The cover closes a six-cell, 42 kg lead-acid battery, and the battery is lifted by it. Take the middle of its top face as datum. The polypropylene case's rim lies 21.5 mm below, 311 x 174.2 mm outside, with partitions at x = 0, ±51.1 and ±102.2 that rise 12 mm higher at y = -45 and 45 in turn; each cell must stay sealed from the next. The case steps out to a neck of 313 x 176.2 mm from 24.5 mm below the datum, and to a flange of 328 x 176.6 from 32.5 mm below. Lead terminals pass through, posts at x = ±132 and M8 studs at ±94.5, all at y = 45, up to 18.5 mm deep. Over each cell go a rubber valve cup of 13.2 mm bore, a porous disc 23.5 x 3 and a flush cap. A 4 mm rope, slanting inward, lifts at four points with 309 N each. The vehicle clamps a ledge at each end, at least 7 mm wide. Plan limit 328 x 180; 100,000 a year.

Polypropylene welds to the case, and moulding the cover round the terminals seals them in one shot. Jackets 3 mm thick wrap the lead.

The deck is cored out to a 3 mm skin. Below it a 2.5 mm sealing rib, 3.45 mm at the end walls, stands over each wall and partition, with 1 mm of extra height to melt. Notches follow the raised partitions. Standing the deck back from the skirt leaves a 7.9 mm ledge at the ends.

Each valve well has a 14 mm tube, so the cup stretches and grips; a nose of 12.4 mm leads it on. Above it a seat tapers from 24 to 23.2 mm and wedges the disc.

For the rope, a side window and a top slot meet under a bridge 5.5 mm thick and 8 deep. Over its 22 mm span, built in at both ends, 309 N a third of the way along gives about 17 MPa; the slant adds to that. The pocket behind is closed, so the eye never opens into a cell.

The part in CadQuery (millimetres):

```python
"""Cover. As welded; with melt = 1, as moulded."""

from math import radians, tan
import cadquery as cq

WALL = 3
DRAFT = 0.5
CASE_H = 250
CORNER_R = 4
NECK_L = 313
LIP_L = 311
LIP_W = 174.2
FLASH = 0.8
CELLS, CELL_PITCH, CELL_W, CELL_R = 6, 51.1, 170.5, 1  # the case's cells
EAR_W, EAR_H = 12, 12  # each partition rises into the deck at its link, which leaves the case's height to the plates
COVER_L, COVER_W, SKIRT_H, SKIRT_T = 328, 180, 15, 1.5
DECK_L, DECK_W, DECK_H, DECK_R, DECK_Z = 312, 160, 17, 3, 271.5
LEDGE_T, SEAL_RIB, GUIDE_W, GUIDE_PITCH, GUIDE_PLAY = 2.5, 2.5, 1.2, 100, 0.3
COVER_BEAD = (1.7, SEAL_RIB, SEAL_RIB)
EYE_X, EYE_L, EYE_H, EYE_DEPTH = 77, 22, 7, 15
BRIDGE, EYE_SLOT = 5.5, 8
WELL_D, WELL_DEPTH, SEAT_D, SEAT_DEPTH, WELL_WALL = 20, 17, 24, 7.5, 2.5  # valve wells
TUBE_D, TUBE_BORE, TUBE_H, TUBE_NOSE, NOSE_H = 14, 9, 8, 12.4, 1.5  # the nose leads the cup on
SEAT_TAPER = 3
POST_X, ROW_Y, STUD_OFFSET, PAD_RISE = 132, 45, 37.5, 0.5
PAD_D, PAD_T, BUSH_D, BUSH_H, BOSS_H, JACKET_H = 24, 6, 22, 19, 14, 18  # the bushing ends 3 above the cover's weld
GROOVES, GROOVE_PITCH, GROOVE_DEPTH, GROOVE_Z = 3, 3.5, 1.3, -12
SLOT_Y = DECK_W / 2 - BRIDGE - EYE_SLOT / 2
CELL_X = [(i - (CELLS - 1) / 2) * CELL_PITCH for i in range(CELLS)]
CELL_CENTRES = [(x, 0) for x in CELL_X]
POSITIVE_SIDE = [-1, 1] * (CELLS // 2)  # the lug row of each cell's positives
LINKS = [(x + CELL_PITCH / 2, side * ROW_Y) for x, side in zip(CELL_X[:-1], POSITIVE_SIDE)]
POSITIVE_AT = cq.Location((POST_X, ROW_Y, PAD_RISE), (0, 0, 180))  # in the cover
NEGATIVE_AT = cq.Location((-POST_X, ROW_Y, PAD_RISE), (0, 0, 0))


def ears(rise):
    """The partitions' ears, with ramps of 45 degrees that the hot plate follows; rise lifts them off their welded height."""
    top, foot = EAR_W / 2, EAR_W / 2 + EAR_H
    blocks = cq.Workplane("XY")
    for x, y in LINKS:
        blocks = blocks.union(
            cq.Workplane("YZ", origin=(x, y, CASE_H + rise))
            .polyline([(-foot, 0), (foot, 0), (top, EAR_H), (-top, EAR_H)])
            .close()
            .extrude(SEAL_RIB, both=True)
        )
    return blocks


def weld_bead(rise, height, rib, wall):
    """The melt as it lies along the seam, on partitions as thick as rib and sides as thick as wall; its top is rise above the seam."""
    top = (0, 0, CASE_H + rise)
    cells = (
        cq.Workplane("XY", origin=top)
        .pushPoints(CELL_CENTRES)
        .rect(CELL_PITCH - rib - 2 * FLASH, LIP_W - 2 * (wall + FLASH))
        .extrude(1.5 * EAR_H, both=True)
    )
    return (
        cq.Workplane("XY", origin=top)
        .rect(LIP_L - 2 * CORNER_R, LIP_W - 2 * CORNER_R)
        .offset2D(CORNER_R + FLASH)
        .extrude(-height)
        .union(ears(rise))
        .cut(ears(rise - height))
        .cut(cells)
    )


def terminal_root():
    """What lies in the cover: the pad, the boss round the stud's head and the grooved bushing."""
    grooves = (
        cq.Workplane("XZ")
        .pushPoints([(BUSH_D / 2, GROOVE_Z + (i - (GROOVES - 1) / 2) * GROOVE_PITCH) for i in range(GROOVES)])
        .polygon(4, 2 * GROOVE_DEPTH)
        .revolve(360, (0, 0, 0), (0, 1, 0))
    )
    return (
        cq.Workplane("XY")
        .moveTo(STUD_OFFSET / 2, 0)
        .slot2D(STUD_OFFSET + PAD_D, PAD_D)
        .extrude(-PAD_T, taper=2)
        .moveTo(STUD_OFFSET, 0)
        .circle(BUSH_D / 2)
        .extrude(-BOSS_H, taper=2)
        .moveTo(0, 0)
        .circle(BUSH_D / 2)
        .extrude(-BUSH_H, taper=1)
        .cut(grooves)
    )


def eye_window():
    """The mouth of a rope eye in the deck's front side."""
    return (
        cq.Workplane("XZ", origin=(0, -DECK_W / 2, EYE_H / 2 - EYE_DEPTH))
        .rect(EYE_L - 2, EYE_H - 2)
        .offset2D(1)
        .extrude(-BRIDGE - EYE_SLOT, taper=1)
    )


def valve_well():
    """A tube for the cup, a room round it, and a seat for the flame arrester above."""
    seat, well, lean = SEAT_D / 2, WELL_D / 2, SEAT_DEPTH * tan(radians(1))
    rim, step, floor = TUBE_H - WELL_DEPTH, -SEAT_DEPTH - WELL_WALL, -WELL_DEPTH - WELL_WALL
    return (
        cq.Workplane("XZ")
        .polyline([
            (TUBE_BORE / 2 + lean, floor), (well + WELL_WALL - lean, floor), (well + WELL_WALL, step),
            (seat + WELL_WALL - lean, step), (seat + WELL_WALL, 0), (seat, 0), (seat - SEAT_DEPTH * tan(radians(SEAT_TAPER)), -SEAT_DEPTH),
            (well, -SEAT_DEPTH), (well - lean, -WELL_DEPTH), (TUBE_D / 2 + lean, -WELL_DEPTH),
            (TUBE_D / 2, rim - NOSE_H), (TUBE_NOSE / 2, rim), (TUBE_BORE / 2, rim),
        ])
        .close()
        .revolve(360, (0, 0, 0), (0, 1, 0))
    )


melt = 0

root, window, well, notches = terminal_root(), eye_window(), valve_well(), ears(-melt - DECK_Z)
bead, seal_depth = weld_bead(COVER_BEAD[0] - DECK_Z, *COVER_BEAD), DECK_Z - CASE_H + melt
hem, seal = (0, 0, -DECK_H - SKIRT_H), (0, 0, -seal_depth)

deck = (
    cq.Workplane("XY", origin=(0, 0, -DECK_H))
    .rect(DECK_L - 2 * DECK_R, DECK_W - 2 * DECK_R)
    .offset2D(DECK_R)
    .extrude(DECK_H, taper=DRAFT)
)
cover = (
    cq.Workplane("XY", origin=hem)
    .rect(COVER_L - 2 * CORNER_R, COVER_W - 2 * CORNER_R)
    .offset2D(CORNER_R)
    .extrude(SKIRT_H, taper=DRAFT)
    .union(deck)
    .faces(">Z")
    .edges()
    .fillet(0.8)
)

# Skirt, guides that centre it, and a free-standing sealing rib over each wall and partition
skirt_room = (
    cq.Sketch()
    .rect(COVER_L - 2 * SKIRT_T, COVER_W - 2 * SKIRT_T)
    .vertices()
    .fillet(CORNER_R - SKIRT_T)
    .reset()
    .rarray(NECK_L + 2 * (GUIDE_PLAY + WALL), GUIDE_PITCH, 2, 2)
    .rect(2 * WALL, GUIDE_W, mode="s")
    .reset()
)
cover = cover.cut(cq.Workplane("XY", origin=hem).placeSketch(skirt_room).extrude(SKIRT_H - LEDGE_T, taper=DRAFT))

rib_h = seal_depth - DECK_H - LEDGE_T
rib_gaps = (
    cq.Workplane("XY", origin=seal)
    .pushPoints(CELL_CENTRES)
    .rect(CELL_PITCH - SEAL_RIB - 2 * CELL_R, LIP_W - 2 * SEAL_RIB - 2 * CELL_R)
    .offset2D(CELL_R)
    .extrude(rib_h)
)
ribs = (
    cq.Workplane("XY", origin=seal)
    .rect(LIP_L - 2 * CORNER_R, LIP_W - 2 * CORNER_R)
    .offset2D(CORNER_R)
    .extrude(rib_h)
    .cut(rib_gaps)
)
cover = cover.union(ribs)

deck_rooms = (
    cq.Sketch()
    .rect(DECK_L - 2 * WALL, DECK_W - 2 * WALL)
    .vertices()
    .fillet(1)
    .reset()
    .push([((i - CELLS / 2) * CELL_PITCH, 0) for i in range(CELLS + 1)])
    .rect(SEAL_RIB, CELL_W, mode="s")
    .reset()
)
cover = cover.cut(
    cq.Workplane("XY", origin=(0, 0, -DECK_H - LEDGE_T))
    .placeSketch(deck_rooms)
    .extrude(DECK_H + LEDGE_T - WALL, taper=DRAFT)
)
cover = cover.cut(notches)
if not melt:
    cover = cover.union(bead)

# Rope eyes: a window and a slot meet under a bridge, in a pocket shut off from the cell
pockets = (
    cq.Workplane("XY", origin=(0, 0, -WALL))
    .rarray(2 * EYE_X, DECK_W - BRIDGE - EYE_SLOT - WALL - 1, 2, 2)
    .rect(EYE_L + 2 * WALL - 2, BRIDGE + EYE_SLOT + WALL - 1 - 2)
    .offset2D(1)
    .extrude(-EYE_DEPTH, taper=1)
)
cover = cover.union(pockets)
for turn in (0, 180):
    for x in (-EYE_X, EYE_X):
        cover = cover.cut(window.translate((x, 0, 0)).rotate((0, 0, 0), (0, 0, 1), turn))
slots = (
    cq.Workplane("XY")
    .rarray(2 * EYE_X, 2 * SLOT_Y, 2, 2)
    .rect(EYE_L - 1 - 4, EYE_SLOT - 4)
    .offset2D(2)
    .extrude(EYE_H / 2 - EYE_DEPTH, taper=1)
)
cover = cover.cut(slots)

# A valve well over each cell
cover = cover.cut(
    cq.Workplane("XY")
    .pushPoints(CELL_CENTRES)
    .circle((SEAT_D + WELL_WALL) / 2)
    .extrude(SEAT_DEPTH, both=True)
)
for x in CELL_X:
    cover = cover.union(well.translate((x, 0, 0)))

# Jackets round the terminals
jacket = (
    cq.Workplane("XY", origin=(0, 0, -WALL))
    .moveTo(STUD_OFFSET / 2, 0)
    .slot2D(STUD_OFFSET + PAD_D + 2 * WALL, PAD_D + 2 * WALL)
    .extrude(-PAD_T, taper=2)
    .moveTo(STUD_OFFSET, 0)
    .circle(BUSH_D / 2 + WALL)
    .extrude(-BOSS_H, taper=2)
    .moveTo(0, 0)
    .circle(BUSH_D / 2 + WALL)
    .extrude(WALL - JACKET_H, taper=1)
)
for at in (POSITIVE_AT, NEGATIVE_AT):
    cover = cover.union(cq.Workplane(obj=jacket.val().moved(at)))
    cover = cover.cut(cq.Workplane(obj=root.val().moved(at)))

result = cover
```
